- Two 1.5 mm steel sheets, an oven's front frame and its roof, meet edge to edge across the top of the shell. This piece joins them from below and keeps the seam from sagging.
- Datum, mm: x from the oven's centre, y back from the seam, z up from the sheets' undersides.
- Frame sheet: in front of y 0. Roof sheet: behind it. Both are flat at z 0 and 670 wide.
- Side walls: their flanges reach in to x ±313 just behind the seam.
- Lagging: top at z -36.5.
- Load: a person leans on the middle of the seam with 100 N.
- The shell is coated as a whole, after joining. Inside it is dry and warm.
- Needed: 300 a year.

A butt seam in thin sheet has no stiffness of its own, so the joining strip has to be a beam too. I fold it as an angle from 1.5 mm DC01, which welds to both sheets and is powder coated with them.

The flat leg is 32 mm wide and laps 14 mm under the frame and 18 mm under the roof, enough for a row of spot welds in each. The other leg turns down 22 mm at the rear, and ends 14.5 mm above the lagging.

That leg does the work. A flat 32 mm strip has a section modulus of 32 x 1.5² / 6 = 12 mm³; the angle has about 200. Leaning on the middle gives 100 x 624 / 4 = 15,600 N mm, so 78 MPa in the angle, where the strip alone would yield.

The rail is 624 mm long, 1 mm short of the side walls' flanges at each end.

CAD program (OpenSCAD, mm):

```openscad
// Roof rail.

$fn = 96;

HALF = 335;
T = 1.5;
FLANGE = 22;

length = 2 * (HALF - FLANGE - 1);
y_min = -14;
y_max = 18;

// Points of a quarter circle about c, from angle a to angle b
function arc(c, r, a, b, n = $fn / 4) =
    [for (i = [0 : n]) let (w = a + (b - a) * i / n) c + r * [cos(w), sin(w)]];

// Sheet with one flange turned down; the inside radius is t
module folded(y0, y1, leg, t = T) {
    bend = [y1 - 2 * t, -2 * t];
    polygon(concat(
        [[y0, -t], [y0, 0]],
        arc(bend, 2 * t, 90, 0),
        [[y1, -leg], [y1 - t, -leg]],
        arc(bend, t, 0, 90)
    ));
}

rotate([90, 0, 90])
    linear_extrude(height = length, center = true)
        folded(y_min, y_max, FLANGE);
```
